Bath water at 5 to 60 °C and up to 0.5 bar enters and leaves a hollow polypropylene vial rack through this fitting, which joins a hose of 6.35 mm bore to the rack's outer wall for good. The wall has a round socket 6.6 mm across and 3.5 mm deep that opens into a water duct; its axis lies 9.4 mm above a rim, and the fitting may stand out at most 16 mm from the wall's face, because vials are set down beyond it. Pushing the hose on takes an estimated 40 N, the rack is washed with detergent or 70% ethanol, and at eight to a tray the yearly need is 24,000.

A leak-tight, lasting joint to a polypropylene rack is simplest as a weld, so the barb is polypropylene too; it also stands hot water, detergent and ethanol. At 24,000 a year it is injection moulded, parted along its axis so that the ridges release, with a slide for the bore.

The spigot fills the 3.5 mm socket. It is moulded 0.3 mm over size as melt, and the surplus ends as a 1 mm fillet against the wall. The weld covers π × 6.6 × 3.5 = 73 mm², so a 40 N push gives 0.55 MPa.

Outside, the 6.6 mm shank stretches the hose by 4% and two 7.4 mm crests by 17%. Each crest has a 1.5 mm ramp toward the tip and a 0.4 mm one behind, so the hose goes on more easily than it comes off. The bore is 3.8 mm at the mouth and tapers inward, which lets the slide draw and leaves a wall of at least 1.2 mm. The barb stands out 13 mm, inside the 16 mm allowed.

The part in build123d (millimetres):

```python
"""Hose barb. The melt of its spigot ends as a fillet on the wall."""

import math
from build123d import *

BARB_L = 13
BARB_D = 6.6
BARB_CREST = 7.4
BARB_BORE = 3.8
BARB_SOCKET, BARB_MELT, BARB_FILLET = 3.5, 0.3, 1  # fused into a socket, for which it is moulded BARB_MELT too thick; in one with the rack it would need slanted slides


def lean(height, draft):
    return abs(height) * math.tan(math.radians(draft))


def spun(points):
    """An outline in r, z turned about z."""
    return Solid.revolve(Face(Wire.make_polygon([(r, 0, z) for r, z in points])), 360, Axis.Z)


def boss(d, z0, z1, draft=1):
    return spun([(0, z0), (d / 2, z0), (d / 2 - lean(z1 - z0, draft), z1), (0, z1)])


def barb_bore():
    return boss(BARB_BORE, BARB_L, -BARB_SOCKET, 0.6)


welded = True

shank, crest = BARB_D / 2, BARB_CREST / 2
spigot = shank if welded else shank + BARB_MELT / 2
root = [(shank + BARB_FILLET, 0), (shank, BARB_FILLET)] if welded else [(shank, 0)]
ridges = [p for z in (BARB_L - 6, BARB_L - 2.5) for p in ((shank, z - 0.4), (crest, z), (shank, z + 1.5))]
with BuildPart() as barb:
    add(spun([(0, -BARB_SOCKET), (spigot, -BARB_SOCKET), (spigot, 0), *root, *ridges, (shank - 0.2, BARB_L), (0, BARB_L)]))
    add(barb_bore(), mode=Mode.SUBTRACT)

result = barb.part
```
